- Needed: 60 a year, to line the calf cuff of a walking exoskeleton.
- The cuff is a U open to the front, 58 mm high. Measured from the limb axis, its inner face has a 62 mm radius round the back. The free arm runs 36 mm forward of the axis and the link's arm 43 mm.
- On the free arm lies a strap end 2 mm thick under a steel plate 20 × 34 × 1. A rivet head stands 1 mm above the plate, 23 mm forward of the axis.
- Flush countersunk screw heads lie in the link's arm.
- The calf pushes with up to 101 N.
- Worn over trousers, and glued in place.

Steel under a calf is what this liner has to hide. It is 5 mm foam, cut flat and bent into the cuff. Where the plate lies, the pad rides 3 mm higher, on strap and plate, then slopes down at 35° onto the cuff behind them. The rivet head sinks 1 mm into it and 4 mm of foam is left over the metal.

The pad is 52 mm high, 3 mm short of the cuff at each edge. It spans both arms, so the screw heads are covered as well. Round the back its inner radius is 57 mm. The push spreads over about 114 × 52 mm, which gives 101/5,900 = 17 kPa, gentle enough for an hour's wear. The front corners on the free arm are rounded to 15 mm, where the leg enters and would catch a square corner.

The model, in CadQuery:

```python
"""Calf pad."""

from math import cos, radians, sin
import cadquery as cq


def polar(radius, angle, centre=(0, 0)):
    return centre[0] + radius * cos(radians(angle)), centre[1] + radius * sin(radians(angle))


CUFFS = {"thigh": (75, 33, 51, 184), "calf": (62, 28, 36, -175)}
CUFF_H = 58
CUFF_PAD_T = 5
STRAP_PLATE = (20, 34, 1)
STRAP_T = 2


def cuff_pad(limb):
    """It covers the strap plate and its rivet, and slopes down onto the cuff behind them."""
    radius, behind, reach, _ = CUFFS[limb]
    rise, bend, slope = STRAP_T + STRAP_PLATE[2], 10, 35
    inner = radius - CUFF_PAD_T
    spare = inner - bend
    ramp = (spare - polar(spare, slope)[0] - rise) / sin(radians(slope))
    top = radius - rise
    centre = (polar(ramp, slope)[0] - polar(spare, slope)[1], top - CUFF_PAD_T - bend)
    return (
        cq.Workplane("XY")
        # outer face, from the strap end round to the back
        .moveTo(reach - 1, top)
        .lineTo(centre[0], top)
        .threePointArc(
            polar(bend + CUFF_PAD_T, 90 + slope / 2, centre),
            polar(bend + CUFF_PAD_T, 90 + slope, centre),
        )
        .lineTo(*polar(radius, 90 + slope))
        .threePointArc(polar(radius, 180 + slope / 2), (0, -radius))
        .lineTo(behind + 15, -radius)
        # inner face, back to the strap end
        .lineTo(behind + 15, -inner)
        .lineTo(0, -inner)
        .threePointArc(polar(inner, 180 + slope / 2), polar(inner, 90 + slope))
        .lineTo(*polar(bend, 90 + slope, centre))
        .threePointArc(polar(bend, 90 + slope / 2, centre), (centre[0], top - CUFF_PAD_T))
        .lineTo(reach - 1, top - CUFF_PAD_T)
        .close()
        .extrude(CUFF_H / 2 - 3, both=True)
    )


limb = "calf"

result = (
    cuff_pad(limb)
    .edges("|Y")
    .filter(lambda e: e.Center().y > 0 and e.Center().x > 0)
    .fillet(15)
)
```
